Below a medicine cabinet's screen, this front panel frames a 1.9 kg slip printer, whose tray rests on the frame, and carries a finger reader and a barcode scanner, 0.4 kg together, in two niches; besides these it takes only the knocks of daily use. From the cabinet's left face and the ground, its opening runs from 18 to 552 mm across and from 974 to 1,262 up, the printer needs 40 to 187 by 1,010 to 1,201, and the niches behind need 219 to 365 by 1,018 to 1,169 and 399 to 531 by 1,103 to 1,251. The deck above has two 7 mm holes 36 behind the front face, at 110 and 440 across, and may sag 0.5 mm; a door pivot's 8 mm nut hangs from it at 38 across, 9 back. For service the panel must come out forward with its devices, freed from above, and 100 are built a year.

The panel is a shallow pan in 1.2 mm DC01, 530 x 283 mm with 20 mm flanges on all four sides, which keep the thin strips outside the windows from flexing. Laser cutting makes the windows with the outline, so 100 a year need no tool. It is powder coated once the niches and tray are welded on.

The top lies 2 mm under the deck, so a sag of 0.5 mm does not trap it. Two tabs run back from the top flange to 46 mm and carry M4 clinch nuts under the deck's holes; two screws from above free the whole panel. A notch 12 mm wide, open to the rear, lets the flange pass the pivot's nut as the panel draws forward. Below the scanner window a flap is bent in as a sunk apron, leaning back 12 degrees.

CAD program (FreeCAD, mm):

```python
"""Device panel."""

import math
import FreeCAD as App
import Part
from FreeCAD import Vector

SKIN = 1.2
CLINCH_M4 = 5.4
PANEL_X, PANEL_DEPTH = (20, 550), 20
DEVICE_Z = (977, 1260)
TRAY_Z = 1010
PRINTER_WINDOW = (40, 187, TRAY_Z, 1201)
READER_NICHE = (219, 365, 1018, 1169)
SCANNER_NICHE = (399, 531, 1103, 1251)
APRON, APRON_LEAN = (1018, 1075), 12
PANEL_SCREWS, PANEL_TAB = [(110, 36), (440, 36)], (24, 46)  # behind the screen door: they free the device panel, which draws out forward
DOOR_PIVOT = (38, 9)
X, Y, Z = Vector(1, 0, 0), Vector(0, 1, 0), Vector(0, 0, 1)


def folded(points, t):
    """Section of sheet t thick, bent the same way at each point with an inside radius of t. The points lie on the outside of the bends."""
    p = [Vector(*q) for q in points]
    ways = [(b - a).normalize() for a, b in zip(p, p[1:])]
    side = math.copysign(1, ways[0].cross(ways[1]).z)
    inward = [Z.cross(w) * side for w in ways]
    edges = []
    for depth in (0, t):
        start = p[0] + inward[0] * depth
        for corner, m, n in zip(p[1:], inward, inward[1:]):
            centre = corner + (m + n) * (2 * t / (1 + m.dot(n)))
            arc = [centre - v * (2 * t - depth) for v in (m, (m + n).normalize(), n)]
            edges += [Part.LineSegment(start, arc[0]).toShape(), Part.Arc(*arc).toShape()]
            start = arc[2]
        edges.append(Part.LineSegment(start, p[-1] + inward[-1] * depth).toShape())
    for q, n in ((p[0], inward[0]), (p[-1], inward[-1])):
        edges.append(Part.LineSegment(q, q + n * t).toShape())
    return Part.Face(Part.Wire(Part.sortEdges(edges)[0]))


def along(axis, face, start, end):
    """Extrudes a section of (y, z) along X, or of (x, y) along Z."""
    turn = App.Rotation(Vector(1, 1, 1), 120) if axis.x else App.Rotation()
    face.Placement = App.Placement(axis * start, turn)
    return face.extrude(axis * (end - start))


def block(x0, x1, y0, y1, z0, z1):
    return Part.makeBox(x1 - x0, y1 - y0, z1 - z0, Vector(x0, y0, z0))


def rounded(box, axis, radius):
    """The box with its edges along axis rounded."""
    edges = [e for e in box.Edges if abs(e.tangentAt(e.FirstParameter).dot(axis)) > 0.99]
    return box.makeFillet(radius, edges)


def pan(x0, x1, z0, z1, face, rim, t):
    """A panel across Y at face, with four flanges to rim that close at the corners."""
    sides = along(Z, folded([(x0, rim), (x0, face), (x1, face), (x1, rim)], t), z0 + 2 * t, z1 - 2 * t)
    ends = along(X, folded([(rim, z0), (face, z0), (face, z1), (rim, z1)], t), x0 + 2 * t, x1 - 2 * t)
    y0, y1 = face + 2.5 * t, rim
    flanges = [block(x, x + t, y0, y1, z0, z1) for x in (x0, x1 - t)]
    flanges += [block(x0 + t + 0.3, x1 - t - 0.3, y0, y1, z, z + t) for z in (z0, z1 - t)]
    return sides.multiFuse([ends] + flanges).removeSplitter()


def polar(radius, degrees):
    return radius * math.cos(math.radians(degrees)), radius * math.sin(math.radians(degrees))


(x0, x1), (z0, z1) = SCANNER_NICHE[:2], APRON
part = pan(*PANEL_X, *DEVICE_Z, 0, PANEL_DEPTH, SKIN)

for u0, u1, v0, v1 in (PRINTER_WINDOW, READER_NICHE, SCANNER_NICHE):
    part = part.cut(rounded(block(u0, u1, 0, SKIN, v0, v1), Y, 0.6))
part = part.cut(block(x0, x1, 0, SKIN, z0 - 2, z1))
slot = block(DOOR_PIVOT[0] - 6, DOOR_PIVOT[0] + 6, 4.4, 2 * PANEL_DEPTH, DEVICE_Z[1] - SKIN, DEVICE_Z[1])
part = part.cut(rounded(slot, Z, 2))  # passes the pivot's nut

for x, y in PANEL_SCREWS:
    tab = block(x - PANEL_TAB[0] / 2, x + PANEL_TAB[0] / 2, PANEL_DEPTH, PANEL_TAB[1], DEVICE_Z[1] - SKIN, DEVICE_Z[1])
    hole = Part.makeCylinder(CLINCH_M4 / 2, SKIN, Vector(x, y, DEVICE_Z[1] - SKIN))
    part = part.fuse(tab.cut(hole))

lean = polar(z1 - z0 - SKIN, 90 - APRON_LEAN)
apron = along(X, folded([(0, z0 - 5), (0, z0), (lean[0], z0 + lean[1])], SKIN), x0 + SKIN, x1 - SKIN)  # the sunk apron under the scanner
part = part.fuse(apron)

result = part.removeSplitter()
Part.show(result)
```
